This is the fixed outer body of an indoor motorised camera turntable; it joins a base below to a deck above, passes 69 N and a 3.8 N m tipping moment between them, and encloses 220 V parts. Measured from its foot on the pan axis, the deck (106.5 mm across, with a 3.6 mm key slot on +x) sits at 65 mm and the base's four posts end at 45 mm, both held by 2.9 × 9.5 mm thread-forming screws on a radius of 46 mm at 45° to the x axis; the base's 111 mm rim, with a 23 mm wide gap at 198° for a flat inside the wall, enters the foot by 4 mm, and turning teeth sweep a 110 mm circle 77 mm up. The wall also holds a flatted 3/8-32 BNC socket (12 mm flange, 5.5 mm thread, 2.4 mm nut) at 198°, 18 mm up, and lets a 16 × 11.1 mm terminal plug through at 180°, centred 17.2 mm up; 20,000 a year.

A closed body round mains parts, 20,000 times a year, points to flame-retardant ABS, injection moulded with a 1.8 mm wall. Above a small bead at the foot, the outside narrows from 115 mm to 110 mm at the top, so the core leaves through the foot.

Four 6.4 mm bosses, 20 mm long, fill exactly the height between deck and base posts. Each takes a screw from both ends, and a rib ties it to the wall. The tipping moment puts at most 3830 / 92 = 42 N on one of them. A small key at the deck's level fixes its angle.

The two connectors are 18° apart, so I draw both openings along the socket's direction and need one slide, not two. The socket gets a flat seat outside, a flat inside for its nut and 2.1 mm of wall between, which leaves thread for the nut. Its D-shaped hole stops it turning. The terminal's window leaves about 0.3 mm beside the plug at its tightest, because that draw runs at an angle to it. The top edge ends at 74 mm, 3 mm under the teeth.

The model, in CadQuery:

```python
"""Drum."""

from math import cos, radians, sin, sqrt, tan
import cadquery as cq

DRAFT = 0.7  # on ribs, bosses and bores
SLOPE = tan(radians(DRAFT))
LEAD_IN = 0.4
RIB = 1.3
PILOT = 2.3
BOSS_D = 6.4
DRUM_Z, DRUM_H = 5, 74
DRUM_R, DRUM_TOP_R, DRUM_WALL, DRUM_EDGE = 57.5, 55, 1.8, 1.1
BEAD_H, BEAD_OUT = 3.5, 0.6
SEAT_H = 65  # the deck's seat
TIE_R, TIE_COUNT, TIE_ANGLE, TIE_BOSS_H = 46, 4, 45, 20  # bosses that tie base, drum and deck
KEY_W, KEY_OUT, KEY_H = 3, 1.2, 3  # clocks the deck
SOCKET_ANGLE, SOCKET_Z = 198, 23
SOCKET_SEAT_R, SOCKET_SEAT_D, SOCKET_WALL = 56.5, 12.6, 2.1
SOCKET_HOLE_D, SOCKET_HOLE_FLAT = 9.7, 4  # D hole for a 3/8-32 BNC bulkhead socket
WINDOW_PLAY = 0.5
TERMINAL_X = -53.8
TERMINAL_W = 16
TERMINAL_H = 11.1
BOARD_Z = 15
BOARD_T = 1.6
BOARD_TOP = BOARD_Z + BOARD_T


def turned(point, angle):
    a = radians(angle)
    return (point[0] * cos(a) - point[1] * sin(a), point[0] * sin(a) + point[1] * cos(a))


def ring_of(radius, count, start=0):
    return [turned((radius, 0), start + 360 * i / count) for i in range(count)]


def drum_radius(height):
    return DRUM_R - (DRUM_R - DRUM_TOP_R) * height / DRUM_H


TIES = ring_of(TIE_R, TIE_COUNT, TIE_ANGLE)
SOCKET_PLANE = cq.Plane(origin=(*turned((SOCKET_SEAT_R, 0), SOCKET_ANGLE), SOCKET_Z - DRUM_Z),
                        xDir=(*turned((0, 1), SOCKET_ANGLE), 0),
                        normal=(*turned((1, 0), SOCKET_ANGLE), SLOPE))  # leans with the draft of the nut's seat


def rounded(corners):
    """A closed outline through corners (x, y) or (x, y, radius)."""
    points = [c[:2] for c in corners]
    sketch = cq.Sketch().polygon(points + points[:1])
    for corner in corners:
        if len(corner) == 3:
            nearest = cq.NearestToPointSelector((*corner[:2], 0))
            sketch = sketch.reset().vertices(nearest).fillet(corner[2])
    return sketch.reset()


def boss(places, z, diameter, height):
    """Drafted round bosses from level z, upward or (negative height) downward."""
    return cq.Workplane("XY", origin=(0, 0, z)).pushPoints(places).circle(diameter / 2).extrude(height, taper=DRAFT)


def pilot_holes(places, z, diameter, depth):
    """Drafted screw or pin holes with a lead-in at level z, going down or (negative depth) up; they have their size half way."""
    flare = abs(depth) * SLOPE / 2
    origin = cq.Vector(0, 0, 0)
    direction = cq.Vector(0, 0, -1 if depth > 0 else 1)
    bore = cq.Solid.makeCone(diameter / 2 + flare, diameter / 2 - flare, abs(depth), origin, direction)
    lead_in = cq.Solid.makeCone(diameter / 2 + LEAD_IN, diameter / 2, LEAD_IN, origin, direction)
    hole = bore.fuse(lead_in)
    return cq.Workplane("XY", origin=(0, 0, z)).pushPoints(places).eachpoint(lambda loc: hole.moved(loc))


def ribs(count, start, inner, outer, z, height, width=RIB):
    """Drafted radial ribs from level z, upward or (negative height) downward."""
    return (
        cq.Workplane("XY", origin=(0, 0, z))
        .polarArray((inner + outer) / 2, start, 360, count)
        .rect(outer - inner, width)
        .extrude(height, taper=DRAFT)
    )


def drum_openings():
    """The socket's seat and D hole and the terminal's window, all in the draw of one slide."""
    draw = cq.Vector(*turned((1, 0), SOCKET_ANGLE), 0)

    def drawn(outline, length):
        return cq.Workplane(obj=cq.Solid.extrudeLinear(outline.val(), [], draw * length))

    half_flat = sqrt((SOCKET_HOLE_D / 2) ** 2 - SOCKET_HOLE_FLAT**2)
    hole = (
        cq.Workplane(SOCKET_PLANE)
        .moveTo(-half_flat, SOCKET_HOLE_FLAT)
        .threePointArc((0, -SOCKET_HOLE_D / 2), (half_flat, SOCKET_HOLE_FLAT))
        .close()
    )
    seat = cq.Workplane(SOCKET_PLANE).circle(SOCKET_SEAT_D / 2)
    corner = 0.5
    window = (
        cq.Workplane("YZ", origin=(TERMINAL_X - 2 * DRUM_WALL / 3, 0, 0))
        .center(0, BOARD_TOP + TERMINAL_H / 2 - DRUM_Z)
        .rect(TERMINAL_W + 3 * WINDOW_PLAY - 2 * corner, TERMINAL_H + 2 * WINDOW_PLAY - 2 * corner)
        .offset2D(corner)
        .translate(draw * (-2 * DRUM_WALL))
    )
    return (
        drawn(hole, -2 * SOCKET_WALL)
        .union(drawn(seat, DRUM_WALL))
        .union(drawn(window, 4 * DRUM_WALL))
    )


def drum_room():
    """The room inside the drum below the deck's seat, with a flat for the socket's nut."""
    room = cq.Workplane(obj=cq.Solid.makeCone(DRUM_R - DRUM_WALL, drum_radius(SEAT_H) - DRUM_WALL, SEAT_H))
    beyond_flat = (
        cq.Workplane(SOCKET_PLANE)
        .workplane(offset=-SOCKET_WALL)
        .rect(4 * DRUM_R, 4 * DRUM_R)
        .extrude(DRUM_R)
    )
    return room.cut(beyond_flat)


seat_r = drum_radius(SEAT_H) - DRUM_WALL
profile = rounded([(0, 0), (DRUM_R + BEAD_OUT, 0), (DRUM_R + BEAD_OUT - BEAD_H * SLOPE, BEAD_H - BEAD_OUT, 1), (drum_radius(BEAD_H), BEAD_H),
                   (DRUM_TOP_R, DRUM_H, DRUM_EDGE), (seat_r + (DRUM_H - SEAT_H) * SLOPE, DRUM_H, 0.3), (seat_r, SEAT_H), (0, SEAT_H)])
lead_in = cq.Solid.makeCone(DRUM_R - DRUM_WALL + LEAD_IN, DRUM_R - DRUM_WALL - 3 * LEAD_IN, 4 * LEAD_IN)
drum = (
    cq.Workplane("XZ")
    .placeSketch(profile)
    .revolve(360, (0, 0, 0), (0, 1, 0))
    .cut(drum_room())
    .cut(cq.Workplane(obj=lead_in))
    .union(boss(TIES, SEAT_H, BOSS_D, -TIE_BOSS_H))
    .union(ribs(TIE_COUNT, TIE_ANGLE, TIE_R, seat_r + DRUM_WALL * 0.7, SEAT_H, -TIE_BOSS_H + 1, RIB + 0.3))
    .cut(pilot_holes(TIES, SEAT_H, PILOT, TIE_BOSS_H / 2))
    .cut(pilot_holes(TIES, SEAT_H - TIE_BOSS_H, PILOT, -TIE_BOSS_H / 2))
    .union(ribs(1, 0, seat_r - KEY_OUT, seat_r + DRUM_WALL / 2, SEAT_H, KEY_H, KEY_W))
    .cut(drum_openings())
)

result = drum
```
